Please design the bar along the lower rear edge of a laboratory dry cabinet on castors; one per cabinet, 600 a year. Datums are its rear face, its underside and its mid-length.

It fits between two corner blocks, 505 mm apart, each with a peg 20.7 mm square and 25 mm long. It holds two 4 mm plastic sheets, each 501 mm wide. The floor's underside is 1.5 mm up and its edge 27 mm forward. The rear pane's outer face is 1.5 mm forward and its edge 27 mm up. Each is pressed outward by a rubber wedge that needs 2.5 mm, and 2.0 mm at the groove's mouth. The side bars and rear posts beyond the blocks hold the same sheets in like lips, which meet this bar's at 45° in each corner.

A steel gusset that carries a castor lies under each end, with 4.8 mm holes 12.5 mm forward, at 177.5 and 197.5 mm from the middle. A castor pushes up with 520 N, at worst 30 mm inboard of the load above it. Room air must stay out. Indoors, -20 to 70 °C.

Two sheets meet this bar at right angles, so its section has two grooves: one faces forward for the floor, the other up for the rear pane. Extrusion in 6063 gives both, and the hollow bar, in one pass.

Each groove is 10 mm deep. The sheets enter by 8 mm and keep 2 mm to expand. A 0.5 mm nib at each inner lip squeezes the wedge and holds it in.

The tube is 25 mm square with 2 mm walls, and its 21 mm bore leaves 0.15 mm a face for glue on the pegs. The castor bends it by 520 N x 30 mm = 16 N m. On about 1,170 mm³ at a rivet hole, lips ignored, that is 14 MPa, which is low for this alloy.

Four 4.1 mm holes in the underside take closed-end 4 mm blind rivets, which let no air in. They start 55 mm from the bar's ends, well past the 25 mm pegs, so the rivets have room to form inside. The tube is sawn square and the lips are mitred to meet their neighbours.

The part in OpenSCAD (millimetres):

```openscad
// Base rear bar, drawn on end: x runs forward from its rear face,
// y up from its underside, and z along it from mid-length.

$fn = 96;

WIDTH = 555;
TUBE = 25;
EDGE_R = 2;
WALL = 2;
LIP = 10;
LIP_T = 1.5;
GROOVE = 6.5;
DIE_R = 0.5;
NIB = 0.5;  // on the inner lip
NIB_L = 1.2;
SHORT = WIDTH - 2 * TUBE;
GUSSET_RIVET_INS = [80, 100];
GUSSET_RIVET_D = 4;
RIVET_PLAY = 0.1;
SIDE = WIDTH / 2;
BOTH = [-1, 1];
eps = 0.01;

// Corners are [x, y, radius].
GROOVE_LIPS = [
    [TUBE + LIP, 0, DIE_R],
    [TUBE + LIP, LIP_T, DIE_R],
    [TUBE, LIP_T, 0],
    [TUBE, LIP_T + GROOVE, 0],
    [TUBE + LIP - NIB_L, LIP_T + GROOVE, 0],
    [TUBE + LIP - NIB_L, LIP_T + GROOVE - NIB, 0.4],
    [TUBE + LIP, LIP_T + GROOVE - NIB, DIE_R],
    [TUBE + LIP, 2 * LIP_T + GROOVE, DIE_R],
    [TUBE, 2 * LIP_T + GROOVE, DIE_R]
];

// A line that runs round inside a tube's outline.
function oblong(depth, inset, edge_r, least_r) = [
    [inset, inset, max(edge_r - inset, least_r)],
    [TUBE - inset, inset, least_r],
    [TUBE - inset, depth - inset, least_r],
    [inset, depth - inset, least_r]
];

// Outline of a bar with one groove and a second one square to it.
far_side = [
    for (i = [len(GROOVE_LIPS) - 1 : -1 : 0])
        let (c = GROOVE_LIPS[i]) [c[1], c[0], c[2]]
];
outline = concat([[0, 0, EDGE_R]], GROOVE_LIPS, [[TUBE, TUBE, DIE_R]], far_side);

function towards(a, b) = let (d = [b[0] - a[0], b[1] - a[1]]) d / norm(d);

// Arc that rounds the square corner c between its neighbours a and b.
function corner_arc(a, c, b) =
    let (
        p = [c[0], c[1]],
        r = c[2],
        u = towards(c, a),
        v = towards(c, b),
        steps = $fn / 4
    )
    r == 0 ? [p] : [
        for (i = [0 : steps])
            let (t = 90 * i / steps)
            p + r * (u * (1 - sin(t)) + v * (1 - cos(t)))
    ];

module rounded(corners) {
    n = len(corners);
    polygon([
        for (i = [0 : n - 1])
            each corner_arc(corners[(i + n - 1) % n], corners[i], corners[(i + 1) % n])
    ]);
}

module section() {
    difference() {
        rounded(outline);
        rounded(oblong(TUBE, WALL, EDGE_R, DIE_R));
    }
}

// Mitres the lips of both grooves at both ends.
module mitres(length) {
    for (turn = [0, 90], end = BOTH)
        rotate([90, 0, turn])
            linear_extrude(height = 4 * TUBE, center = true)
                polygon([
                    [TUBE - 1, end * (length / 2 + 1)],
                    [TUBE + LIP + 1, end * (length / 2 - LIP - 1)],
                    [TUBE + LIP + 1, end * (length / 2 + 1)]
                ]);
}

module gusset_holes() {
    for (s = BOTH, u = GUSSET_RIVET_INS)
        translate([TUBE / 2, -eps, s * (SIDE - u)])
            rotate([-90, 0, 0])
                cylinder(d = GUSSET_RIVET_D + RIVET_PLAY, h = 2 * WALL + eps);
}

difference() {
    linear_extrude(height = SHORT, center = true) section();
    mitres(SHORT);
    gusset_holes();
}
```
